The hinge beside a patient's knee needs a shaft that is fixed in one half, carries the other half and turns an angle sensor. Distances are from the hinge's middle plane.

- Fixed half: bore 9.97 mm, from 0.25 to 9 mm on one side
- Turning half: bore 10.2 mm, from 0.25 to 9 mm on the other side
- Both halves: glass-filled nylon, PA6-GF30
- Retaining clip on the turning side: DIN 6799 size 8, 1 mm thick
- Sensor beyond the clip: rotor from 12.5 to 17.5 mm, 6 mm D-shaped bore with its flat 2 mm from the axis
- Covers close both sides at 21 mm
- Load: 350 N across the hinge, slow swinging through 125°
- Damp cloths and disinfectant get in
- 3,000 a year

Everything on this shaft is round except a knurl and one flat, so it is turned from bar, the knurl rolled on the lathe and the flat milled. Stainless 303 cuts freely and resists rust.

The body is 10 mm: tight in the 9.97 mm bore, free in the 10.2 mm one. The load passes between hub centres, 9.25 mm apart, and only the fixed hub holds the shaft straight, so bending is about 350 x 9.25 / 98 = 33 MPa. Stainless 303 yields at about 200 MPa.

A smooth body would have only 0.03 mm of squeeze to keep it from turning in the fixed hub. Nylon creeps, so that grip fades, and a shaft that slips gives a false knee angle. So the 6 mm next to the head carry a straight knurl, 63 ridges raised to 10.2 mm across, which bite about 0.1 mm into the nylon. The smooth part enters the hub first and guides them in straight.

A head 14 mm across and 2 mm thick lies against the fixed hub. It sets the depth when the shaft is pressed in and keeps it from being drawn through. On the other side a groove 8 mm in diameter and 1.1 mm wide starts at 9.2 mm, just past the hub, for the clip. It lies outside the loaded length, so it doesn't weaken the hinge.

From 12.5 mm the shaft steps down to 6 mm for the sensor, with a flat 2 mm from the axis that drives the rotor. It ends at 19 mm, 2 mm short of the cover.

The model, in CadQuery:

```python
"""Knee pin."""

import cadquery as cq

KNEE_HUB = 9
KNEE_SHAFT = 10
KNURL_D, KNURL_L, KNURL_RIDGES = 10.2, 6, 63  # straight knurl next to the head
KNEE_GROOVE, SENSOR_FROM, SENSOR_SHAFT, SENSOR_FLAT, KNEE_PIN_END = KNEE_HUB + 0.2, 12.5, 6, 2, 19
KNEE_PIN_PROFILE = [(7, -KNEE_HUB - 2), (7, -KNEE_HUB), (KNEE_SHAFT / 2, -KNEE_HUB), (KNEE_SHAFT / 2, KNEE_GROOVE), (4, KNEE_GROOVE), (4, KNEE_GROOVE + 1.1), (KNEE_SHAFT / 2, KNEE_GROOVE + 1.1), (KNEE_SHAFT / 2, SENSOR_FROM - 0.5), (KNEE_SHAFT / 2 - 0.5, SENSOR_FROM), (SENSOR_SHAFT / 2, SENSOR_FROM), (SENSOR_SHAFT / 2, KNEE_PIN_END - 0.4), (SENSOR_SHAFT / 2 - 0.4, KNEE_PIN_END)]

pin = (
    cq.Workplane("XZ")
    .polyline([(0, KNEE_PIN_PROFILE[0][1]), *KNEE_PIN_PROFILE, (0, KNEE_PIN_END)])
    .close()
    .revolve(360, (0, 0, 0), (0, 1, 0))
)

rise = (KNURL_D - KNEE_SHAFT) / 2
ridge = (
    cq.Workplane("XY")
    .polyline([(rise, 0), (-rise, 2 * rise), (-rise, -2 * rise)])
    .close()
    .extrude(KNURL_L + 1)  # they keep the pin from turning in the fixed hub
    .val()
)
ridges = (
    cq.Workplane("XY", origin=(0, 0, -KNEE_HUB - 1))  # the ridges start inside the head
    .polarArray(KNEE_SHAFT / 2, 0, 360, KNURL_RIDGES)
    .eachpoint(lambda loc: ridge.moved(loc))
)
pin = pin.union(ridges)

# the flat that turns the angle sensor
flat = cq.Workplane("XY").box(10, 4, 10).translate((0, SENSOR_FLAT + 2, SENSOR_FROM + 5))
result = pin.cut(flat)
```
